Each eyelid of an android is opened and shut by a micro servo behind it. We need the rod between them: 120 a year, two per head.

The lid's lever and the servo's horn are both 16 mm long and swing through 50°. Each carries a brass bush, 3.4 mm across, with 1.3 mm of free length between its flange and the lever.

The origin is the lid's bush, with the lid open. The servo's bush is then 41.8 mm behind it and 0.9 mm lower. In between, the joint of the eyes' steering bar gets in the way. When the eyes look down and aside its top comes up to 2.3 mm above the origin's height, somewhere from 6 to 21 mm behind the lid's bush as the lid opens and shuts. Lower down, its front edge comes within 3.5 mm of the bush's centre.

The servo can push or pull with 12.5 N. A blink takes an eighth of a second, and a sloppy rod would show as a trembling lid.

A straight rod would hit the steering bar's joint, so this one arches over it. From the lid's end it climbs 4.5 mm within the first 2.5 mm, stays up until 22 mm, then slopes down to the servo. Its lower edge clears the joint by about 0.7 mm, and its round end at the lid by about 0.6 mm.

It is cut flat from 1 mm stainless sheet. That suits the bushes' 1.3 mm, and as the arch lies in the plane of the sheet, there is nothing to bend. The same part serves both sides of the head.

The arch turns a pull into bending: 12.5 N × 5 mm on a strip 3 mm wide and 1 thick gives about 45 MPa with the pull itself, so the strip stays stiff and far from yielding.

The holes are 3.45 mm, with 0.05 mm of play on the bushes, in round eyes of 5.8 mm that leave nearly 1.2 mm of metal. The rod is laser-cut with its holes undersize and tumbled, and then the holes are reamed.

The reaming is for the lid's sake. With looser holes of 3.6 mm, both ends together would let the lid's lever slip by 0.4 mm, which at 16 mm is 1.4°, or nearly 0.4 mm at the lid's edge, and that would show as a tremble. The reamed holes leave the lid's edge 0.1 mm.

The model, in build123d:

```python
"""Lid link, drawn flat: the head's y (back) and z (up) are x and y here.
The origin is on the neck's axis at eye level, so the lid's bush is at (-51.75, 14.73) and the servo's at (-10, 13.86)."""

import math
from build123d import *

Z = Vector(0, 0, 1)
EYE_Y = -58
EYE_TAIL = 19
LID_LEVER = (16, 113)
LID_ARCH = (3, 4.5, (2.5, 22))  # the lid's link arches over the steering bar's joint: its width, its rise, and its span behind the lid's bush
HORN = 16
LINK_T = 1
LINK_HOLE = 3.45  # cut undersize, and reamed to this after tumbling
LINK_W = 5.8
FACE_SERVOS = {"brow": (-25, 32, 0), "lid": (-18, 0, 120), "tilt": (-23, -20, 0), "mouth": (-28, -40, -16)}  # y, z of the axis; the horn's angle


def rod(start, way, length, d):
    return Solid.make_cylinder(d / 2, length, Plane(start, z_dir=way))


def spot(axis, level, u, v):
    """The point at a level along an axis; u and v lie on the other two, in the order x, y, z."""
    return Vector({"x": (level, u, v), "y": (u, level, v), "z": (u, v, level)}[axis])


def disc(axis, centre, d, span):
    return rod(spot(axis, min(span), *centre), spot(axis, 1, 0, 0), abs(span[1] - span[0]), d)


def outline(points, radius=0):
    """A closed wire through (point, corner radius or None)."""
    corners = []
    for k, (here, r) in enumerate(points):
        r = radius if r is None else r
        back, on = ((points[i % len(points)][0] - here).normalized() for i in (k - 1, k + 1))
        half = math.radians(back.get_angle(on)) / 2
        leg = r / math.tan(half)
        corners.append([here + back * leg, here + (back + on).normalized() * (r / math.sin(half) - r), here + on * leg] if leg > 1e-3 else [here])
    edges = []
    for this, following in zip(corners, corners[1:] + corners[:1]):
        if len(this) == 3:
            edges.append(Edge.make_three_point_arc(*this))
        if (following[0] - this[-1]).length > 1e-6:
            edges.append(Edge.make_line(this[-1], following[0]))
    return Wire(edges)


def prism(axis, corners, span, radius=0):
    """A polygon of (u, v) or (u, v, corner radius), extruded along an axis."""
    wire = outline([(spot(axis, span[0], *c[:2]), c[2] if len(c) > 2 else None) for c in corners], radius)
    return Solid.extrude(Face(wire), spot(axis, span[1] - span[0], 0, 0))


def bar(axis, a, b, width, span):
    """A bar with round ends about a and b, extruded along an axis."""
    a, b = Vector(*a), Vector(*b)
    along = (b - a).normalized() * (width / 2)
    across = Z.cross(along)
    return prism(axis, [(p.X, p.Y) for p in (a - along - across, b + along - across, b + along + across, a - along + across)], span, width / 2)


def ahead(length, angle, start=(0, 0)):
    """y, z of the point that lies at an angle up from straight ahead."""
    return start[0] - length * math.cos(math.radians(angle)), start[1] + length * math.sin(math.radians(angle))


def link_ends(name):
    """y, z of a face link's two pivots: on the horn, and on what it moves."""
    y, z, angle = FACE_SERVOS[name.lower()]
    return ahead(HORN, angle, (y, z)), ahead(*(LID_LEVER if name == "Lid" else (EYE_TAIL, 180)), (EYE_Y, 0))


name = "Lid"

near, far = link_ends(name)
with BuildPart() as link:
    if name == "Lid":
        wide, rise, span = LID_ARCH
        course = [far, *((far[0] + back, far[1] + rise) for back in span), near]
        add([bar("z", a, b, wide, (0, LINK_T)) for a, b in zip(course, course[1:])])
        add([disc("z", end, LINK_W, (0, LINK_T)) for end in (near, far)])
    else:
        add(bar("z", near, far, LINK_W, (0, LINK_T)))
    with Locations(near, far):
        Hole(LINK_HOLE / 2)

result = link.part
```
